- Carries one forming roller of a capping head and swings it against the cap.
- Datum: pivot axis. The pivot is a steel tube, 11.96 mm outside. The arm must be settable on it in height and angle, then hold 5.5 N m without slipping.
- Roller axis: parallel, 23.5 mm away. The roller runs in a sleeve threaded M12 × 1.25, which sets its height and must be lockable.
- Free height along the tube: about 22 mm.
- When closed, the roller axis comes within 27.4 mm of the head's axis, where a block 35.5 mm across stands.
- Load: 245 N at the roller, toward or away from the head's axis, up to 17.5 mm below the arm.
- 900 a year, set with ordinary hexagon keys, hosed down daily.

Height and angle must both be free until set, which rules out a key or a pin. A slit clamp on the tube does it with one M6 screw.

At 6 N m the screw pulls about 5 kN. It sits 10.5 mm from the pivot axis and the clamp hinges on the wall 8 mm behind it, so the bore is gripped with 5 × 18.5 / 8 = 11.6 kN. With friction of 0.13 on both sides that holds 18 N m, three times the load.

The roller end is a boss of 8 mm radius. That leaves 2 mm of wall round the M12 thread and 1.6 mm to the central block when closed. The arm is 17 mm high, which gives clamp and thread a long grip against tilting and still lets it move on the tube.

Beyond the boss a nose reaches to 37 mm and takes an M6 set screw against the sleeve. The shape is a flat profile with straight holes, so I mill it from 303.

The model, in CadQuery:

```python
"""Arm."""

from math import acos, atan2, cos, degrees, hypot, radians, sin, sqrt
import cadquery as cq

EDGE, FINE_EDGE = 0.5, 0.3
PIVOT_D = 12
CORNER_R = 1
ARM_H, ARM_L, ARM_R, BOSS_R, ARM_NOSE, ARM_NOSE_W = 17, 23.5, 10, 8, 37, 10
ARM_WAIST_R, NOTCH_R = 15, 2.5
SLIT_LEAN, SLIT_W, LIP_L = 23, 0.8, 18.5
CLAMP_AT = 10.5
CLAMP_SEAT = 4.5
CLAMP_THREAD = 6
CLAMP_CLEAR = 6.6
CLAMP_SINK = 11
LOCK_THREAD = 6
SLEEVE_D = 12


def turned(x, y, angle):
    """The point (x, y) turned about the origin."""
    a = radians(angle)
    return (x * cos(a) - y * sin(a), x * sin(a) + y * cos(a))


def touch_angle(point, radius, side):
    """Where a line from the point touches a circle about the origin."""
    return degrees(atan2(point[1], point[0]) + side * acos(radius / hypot(*point)))


def upright(point):
    """Selects the upright edge at the point of the outline."""
    return cq.selectors.NearestToPointSelector((*point, ARM_H / 2))


def arm_body():
    lean = radians(SLIT_LEAN)
    lip = turned((ARM_R - LIP_L * sin(lean)) / cos(lean), LIP_L, -SLIT_LEAN)
    boss_x, boss_y = turned(0, ARM_L, SLIT_LEAN)
    notch = turned(boss_x + sqrt(BOSS_R ** 2 - (boss_y - LIP_L) ** 2), LIP_L, -SLIT_LEAN)
    side = turned(BOSS_R, 0, touch_angle((ARM_NOSE_W / 2, ARM_NOSE - ARM_L), BOSS_R, -1))
    near, far = ARM_R + ARM_WAIST_R, BOSS_R + ARM_WAIST_R
    waist = turned(0, near, degrees(acos((near ** 2 + ARM_L ** 2 - far ** 2) / (2 * near * ARM_L))))
    waist_top = (waist[0] * BOSS_R / far, ARM_L + (waist[1] - ARM_L) * BOSS_R / far)
    waist_bottom = (waist[0] * ARM_R / near, waist[1] * ARM_R / near)
    return (
        cq.Workplane("XY")
        .moveTo(ARM_R, 0)
        .lineTo(*lip)
        .lineTo(*notch)
        .threePointArc((BOSS_R, ARM_L), (side[0], ARM_L + side[1]))
        .lineTo(ARM_NOSE_W / 2, ARM_NOSE)
        .lineTo(-ARM_NOSE_W / 2, ARM_NOSE)
        .lineTo(-side[0], ARM_L + side[1])
        .threePointArc((-BOSS_R, ARM_L), waist_top)
        .threePointArc((waist[0] + ARM_WAIST_R, waist[1]), waist_bottom)
        .threePointArc((0, -ARM_R), (ARM_R, 0))
        .close()
        .extrude(ARM_H)
        .edges(upright(notch)).fillet(NOTCH_R)
        .edges(upright(lip)).fillet(CORNER_R)
        .edges("|Z and >Y").fillet(EDGE)
    )


arm = (
    arm_body()
    .faces("|Z").edges().chamfer(FINE_EDGE)
    .faces(">Z").workplane(origin=(0, 0, 0))
    .cskHole(PIVOT_D, PIVOT_D + 2 * FINE_EDGE, 90)
    .faces("<Z").workplane(origin=(0, 0, 0))
    .cskHole(PIVOT_D, PIVOT_D + 2 * FINE_EDGE, 90)
    .faces(">Z").workplane(origin=(0, ARM_L, 0))
    .hole(SLEEVE_D)
)

slit = cq.Workplane("XY").box(SLIT_W, ARM_L, ARM_H, centered=(True, False, False))

clamp = cq.Workplane("YZ", origin=(0, CLAMP_AT, ARM_H / 2))
clamp_screw = (
    clamp.circle(CLAMP_THREAD / 2).extrude(ARM_NOSE, both=True)
    .union(clamp.circle(CLAMP_CLEAR / 2).extrude(CLAMP_SEAT))
    .union(clamp.workplane(offset=CLAMP_SEAT).circle(CLAMP_SINK / 2).extrude(ARM_R))
)

lock_screw = (
    cq.Workplane("XZ", origin=(0, ARM_NOSE, ARM_H / 2))
    .circle(LOCK_THREAD / 2)
    .extrude(ARM_NOSE - ARM_L)
)

result = (
    arm
    .cut(slit.rotate((0, 0, 0), (0, 0, 1), -SLIT_LEAN))
    .cut(clamp_screw.rotate((0, 0, 0), (0, 0, 1), -SLIT_LEAN))
    .cut(lock_screw)
)
```
